Inside a robot's forearm, a tube-shaped shaft carries the drive for one wrist axis. A 17 mm shaft turns inside it, and a larger hollow shaft turns round it.

Distances from the belt end: a keyed pulley, 30 mm bore, 0 to 18; a needle bearing for a 30 mm shaft, 19 to 39; a plain bush round the shaft, 498 to 518; a 30 × 55 × 13 ball bearing, 957 to 970, which needs an axial stop on its belt side; a 30 mm bore sleeve, 970 to 1,017; then a keyed mitre gear, which needs 20 mm of shaft. The keys are 5 × 3 × 14 mm. The inner shaft is steadied by a bush of 21 mm outside diameter at the middle. At the gear end it runs in a 23 mm needle bearing, 12 long, with a 3 mm seal.

Peak torque is 20 N m, at up to 3,770 rpm. Ten a year.

Nearly everything runs on or fits a 30 mm diameter, so I start from hardened, ground hollow shafting and leave the outside as supplied. It is cut to 1,037 mm.

The bore is 21 mm, which fits the inner bush and leaves a 4.5 mm wall. Torque hardly matters: 20,000 × 15 / 60,400 = 5 MPa in the plain section.

At the gear end the bore opens to 23 mm for 15 mm, enough for needle bearing and seal. The two key seats are shallow, 1.9 mm, to suit the flat keys. At the gear end that leaves about 1.6 mm of wall over the bearing, the thinnest place on the shaft. A set screw there could dent the bearing's seat, so the hub is better bonded.

A groove 1.6 mm wide and 28.6 mm in diameter, ending at 957, takes the circlip that stops the ball bearing.

CAD program (CadQuery, mm):

```python
"""A5 shaft, along Z. Its belt end lies at z = -298 and its gear end at z = 739, so add 298 to a z to get the distance from the belt end."""

import cadquery as cq

FORE_LENGTH = 1000
LEAD_IN = 0.8
FORE_SECTIONS = [(-240, 390, 160, 20), (-205, 390, 160, 20), (-120, 300, 164, 0), (50, 284, 170, 0), (200, 194, 170, 16), (460, 172, 170, 20), (555, 250, 248, 20), (615, 250, 248, 20)]  # x, height, width, middle
FORK_FLANGE = (-320, -298, 92)
BELT_CASE_DEPTH = 60
MOTOR_PLATE_T = 12
MOTOR_FACE = FORE_SECTIONS[0][0] - BELT_CASE_DEPTH - MOTOR_PLATE_T
A5_BELT_X = MOTOR_FACE + 14
MIDDLE_SHAFT = (30, 21, A5_BELT_X, 739)
NEEDLES = (23, 15)  # seat of HK1712 with its seal: bore, depth
SEAL_ROOM = 8
CIRCLIP = (28.6, 1.6, 1.5)
KEY, LOW_KEY = (14, 5), (3, 1.9)  # length and width; height and seat to DIN 6885-3, for hollow shafts

BEARINGS = {"6006": (30, 55, 13)}
KEY_FROM_END = 9
A5_BEARING_X = FORE_LENGTH + FORK_FLANGE[0] - SEAL_ROOM - BEARINGS["6006"][2]

d, bore, z_from, z_to = MIDDLE_SHAFT
size, depth = NEEDLES

# A bore with a lead-in at its mouth.
piece = (
    cq.Workplane("XY", origin=(0, 0, z_from))
    .circle(d / 2)
    .circle(bore / 2)
    .extrude(z_to - z_from)
    .faces(">Z")
    .workplane()
    .hole(size, depth)
    .faces(">Z")
    .edges(cq.selectors.RadiusNthSelector(0))
    .chamfer(LEAD_IN)
)

groove = (
    cq.Workplane("XY", origin=(0, 0, A5_BEARING_X - CIRCLIP[1]))
    .circle(CIRCLIP[0])
    .circle(CIRCLIP[0] / 2)
    .extrude(CIRCLIP[1])
)

key_seats = (
    cq.Workplane(cq.Plane(origin=(d / 2 - LOW_KEY[1], 0, 0), xDir=(0, 0, 1), normal=(1, 0, 0)))
    .pushPoints([(z_from + KEY_FROM_END, 0), (z_to - KEY_FROM_END, 0)])
    .slot2D(*KEY)
    .extrude(LOW_KEY[0])
)

result = piece.cut(groove).cut(key_seats)
```
